Handpieces push onto the nose of a dental air motor, which centres them and feeds them water and air. Heights run forward from its shoulder; angles are seen from the front.

- Handpiece (ISO 3964): nose 9.85 to 9.86 mm across, 30.5 to 31.8 mm long; bore at least 6 mm, which may step to 5 mm within 14 mm of the shoulder. Water leaves at 7 mm, 65°; air at 10 mm, 115°.
- O-rings: bore 8.5, cord 0.8 mm, at 5.5, 8.5 and 11.5 mm.
- Latch ring: 3 mm long, at the shoulder; its bore closes from 9.25 to 8.6 mm.
- Drive dog: 4.4 mm across, turning, from −1 to 6.75 mm.
- Housing: bore 17 mm; its lip, 12.5 mm across inside, lies at −1 to 0 and holds the nose down.
- Front cover at −2.7 mm: spray lines arrive through a flat gasket at radius 6.7 mm, 65° and 115°; a 1 mm alignment pin at radius 7 mm, 90°, stands out 1.1 mm.
- 100 N sideways at 27 mm; steam at 135 °C; 5,000 a year.

Handpieces slide on and off all day, so the nose is stainless 420: turned, drilled, hardened, ground and polished to 9.86 +0/−0.01 mm. It is 30.8 mm long, and its last 3.5 mm curve in to guide the handpiece.

A 1.7 mm flange sits under the housing's lip. Two channels in its rear face, 1.1 mm deep and closed by the gasket, lead the spray inward to 1.05 mm passages in the wall. These end at 0.8 mm side outlets between the O-ring grooves.

The passages lie 3.375 mm from the axis, with 0.35 mm of metal to the bore and at least as much to the grooves. That needs a 5 mm bore; it opens to 7 mm only at 12.8 mm, beyond the last outlet.

The latch groove, 8.6 mm across, is the weakest section: 100 N × 27 mm / 51 mm³ = 53 MPa, low for hardened steel.

CAD program (FreeCAD, mm):

```python
"""Nose, drawn forward from z = 0 at the flange's rear face, 2.7 mm (ROOT_L) behind the shoulder.

Only SHOULDER_Z and NOSE_Z count from the motor's hose end.
"""

import FreeCAD as App
import Part
from FreeCAD import Vector
from math import atan, cos, radians, sin

SHOULDER_Z = 69
PLAY, EDGE = 0.04, 0.2                      # slip fits, on the diameter; broken edges
SPRAY_ANGLES = (65, 115)                                        # water, chip air
BARREL_D = 21
STACK_D, LIP_D, LIP_T = 17, 12.5, 1                             # housing's bore and lip
STACK_PLAY = 0.02
PIN_HOLE = 1.1
PIN_R = 7
THROAT_D = 4.6
LINE_SOCKET = 1.05
CHANNEL_W, CHANNEL_L, CHANNEL_RS, PASSAGE_R = 1.5, 1.1, (3.55, 6.6), 3.375
NOSE_D, NOSE_L, TIP_D, TIP_L = 9.86, 30.8, 8.2, 3.5
NOSE_SEAL, NOSE_SEAL_W, NOSE_SEAL_ZS = (8.5, 0.8), 1, (5.5, 8.5, 11.5)
NOSE_BORE, NOSE_BORE_REAR, NOSE_BORE_STEP, FLANGE_T, THROAT_L = 7, 5, 12.8, 1.7, 1.3
OUTLET_D, OUTLET_ZS = 0.8, (7, 10)                                          # water, chip air
LATCH_L = 3
LATCH_ROOT = 8.6
LATCH_PLAY = 0.05
NOSE_Z = SHOULDER_Z - LIP_T - FLANGE_T
ROOT_L = SHOULDER_Z - NOSE_Z
DISC_D = STACK_D - STACK_PLAY


def polar(r, angle):
    return r * cos(radians(angle)), r * sin(radians(angle))


def groove(root, z, width):
    base = Vector(0, 0, z - width / 2)
    return Part.makeCylinder(BARREL_D / 2, width, base).cut(Part.makeCylinder(root / 2, width, base))


def profile(points):
    return Part.makePolygon([Vector(r, 0, z) for r, z in points]).Edges


def revolved(edges):
    return Part.Face(Part.Wire(edges)).revolve(Vector(0, 0, 0), Vector(0, 0, 1), 360)


PIN_AT = (0, PIN_R)
NOSE_TOP = ROOT_L + NOSE_L
NOSE_INSIDE = [(THROAT_D, 0), (THROAT_D, THROAT_L - 0.07), (NOSE_BORE_REAR, THROAT_L),
               (NOSE_BORE_REAR, ROOT_L + NOSE_BORE_STEP - 0.36), (NOSE_BORE, ROOT_L + NOSE_BORE_STEP),
               (NOSE_BORE, NOSE_TOP - EDGE), (NOSE_BORE + 2 * EDGE, NOSE_TOP)]
NOSE_GROOVES = [(LATCH_ROOT, ROOT_L + LATCH_L / 2 + LATCH_PLAY, LATCH_L + 2 * LATCH_PLAY),
                *[(NOSE_SEAL[0], ROOT_L + z, NOSE_SEAL_W) for z in NOSE_SEAL_ZS]]

side = profile([
    (0, 0),
    (DISC_D / 2 - 0.1, 0),
    (DISC_D / 2, 0.1),
    (DISC_D / 2, FLANGE_T - 0.3),
    (DISC_D / 2 - 0.3, FLANGE_T),
    ((LIP_D - PLAY) / 2, FLANGE_T),
    ((LIP_D - PLAY) / 2, ROOT_L),
    (NOSE_D / 2, ROOT_L),
    (NOSE_D / 2, NOSE_TOP - TIP_L),
])

# the tip's arc leaves the nose's side tangentially
tip_in = (NOSE_D - TIP_D) / 2
tip_r = (tip_in ** 2 + TIP_L ** 2) / (2 * tip_in)
half = atan(tip_in / TIP_L)
tip = Part.Arc(Vector(NOSE_D / 2, 0, NOSE_TOP - TIP_L),
               Vector(NOSE_D / 2 - tip_r * (1 - cos(half)), 0, NOSE_TOP - TIP_L + tip_r * sin(half)),
               Vector(TIP_D / 2, 0, NOSE_TOP)).toShape()

nose = revolved([*side, tip, *profile([(TIP_D / 2, NOSE_TOP), (0, NOSE_TOP), (0, 0)])])

bore = revolved(profile([(0, 0), *[(d / 2, z) for d, z in NOSE_INSIDE], (0, NOSE_TOP), (0, 0)]))
nose = nose.cut(bore)

for sizes in NOSE_GROOVES:
    nose = nose.cut(groove(*sizes))

for angle, z in zip(SPRAY_ANGLES, OUTLET_ZS):
    r0, r1 = CHANNEL_RS
    w = CHANNEL_W / 2
    slot = Part.Wire([
        Part.LineSegment(Vector(r0, -w, 0), Vector(r1, -w, 0)).toShape(),
        Part.Arc(Vector(r1, -w, 0), Vector(r1 + w, 0, 0), Vector(r1, w, 0)).toShape(),
        Part.LineSegment(Vector(r1, w, 0), Vector(r0, w, 0)).toShape(),
        Part.Arc(Vector(r0, w, 0), Vector(r0 - w, 0, 0), Vector(r0, -w, 0)).toShape(),
    ])
    channel = Part.Face(slot).extrude(Vector(0, 0, CHANNEL_L))
    channel.rotate(Vector(0, 0, 0), Vector(0, 0, 1), angle)
    passage = Part.makeCylinder(LINE_SOCKET / 2, ROOT_L + z + 0.1, Vector(*polar(PASSAGE_R, angle), 0))
    outlet = Part.makeCylinder(OUTLET_D / 2, NOSE_D / 2,
                               Vector(*polar(PASSAGE_R, angle), ROOT_L + z),
                               Vector(*polar(1, angle), 0))
    nose = nose.cut(channel).cut(passage).cut(outlet)

nose = nose.cut(Part.makeCylinder(PIN_HOLE / 2, FLANGE_T, Vector(*PIN_AT, 0)))

result = nose.removeSplitter()
Part.show(result)
```
